- Closes the open front of a terminal box that holds a circuit board and 65 V contacts.
- Box: a rectangular tube, 80 × 120 mm outside, with 3 mm walls and 4 mm outer corner radii. It is 65 mm deep and is glued to a 10 mm steel plate, so it stays there when the lid is off.
- Screws: four M4 × 75 on 66 × 106 mm, centred on the box. They run inside the box into threads in the steel plate, and hold box and lid together.
- All sockets and cables are in the box's walls.
- It is taken off for service with the leads plugged in.
- Earth: the steel plate is earthed. The screws must bond the lid to it, and the lid must bond the box's walls.
- Load: the screws' clamping force only. Indoors, with no spray.
- Nothing limits the room in front except the operator's reach. Five a year.

With every lead in the walls, the lid can be a plain flat sheet that comes off bare. It is cut by laser from aluminium 5052-H32 and painted. The paint is then scraped off under the four screw heads and where the lid meets the box's rim, which must be bare there too. Otherwise paint could keep lid and box from the earth, and a loose 65 V lead could make them live. With the lid off, the glued box has no sure earth, so the 65 V must be switched off before the screws are loosened, and stay off until they are tight again.

Its outline repeats the box's, 80 × 120 mm with 4 mm corners, so no edge stands out. Four 4.5 mm holes on 66 × 106 mm take the long screws. Each screw's axis is only 4 mm inside the walls, so clamping bends the sheet over a short span near the corner. For that, 2 mm is enough if the screws are tightened lightly, to about 0.5 N m. Each then pulls with some 625 N (0.5 N m / (0.2 × 4 mm)), which puts roughly 150 MPa into the sheet; it yields at about 190. The 3 N m that an M4 screw can usually take would dish the lid.

The thickness also suits the screws. Lid and box take up 67 of the 75 mm, which leaves 8 mm of thread in the steel plate, twice the screw's diameter. For five a year, one laser cut with no folds is the least work.

The part in FreeCAD (millimetres):

```python
"""Box lid."""

import FreeCAD as App
import Part
from FreeCAD import Vector

CLEAR = {2: 2.4, 3: 3.4, 4: 4.5, 5: 5.5, 6: 6.6, 8: 9, 10: 10.5, 12: 12.5}
TUBE_R = 4
BOX = (80, 120, 65)
BOX_LID_T = 2
BOX_SCREWS = (66, 106)


def corners(width, height):
    return [(a * width / 2, b * height / 2) for a, b in ((1, 1), (-1, 1), (-1, -1), (1, -1))]


lid = Part.makeBox(BOX[0], BOX[1], BOX_LID_T, Vector(-BOX[0] / 2, -BOX[1] / 2, 0))
upright = [e for e in lid.Edges if e.BoundBox.ZLength > BOX_LID_T / 2]
lid = lid.makeFillet(TUBE_R, upright)

holes = [
    Part.makeCylinder(CLEAR[4] / 2, BOX_LID_T + 2, Vector(x, y, -1))
    for x, y in corners(*BOX_SCREWS)
]
lid = lid.cut(holes)

result = lid
Part.show(result)
```
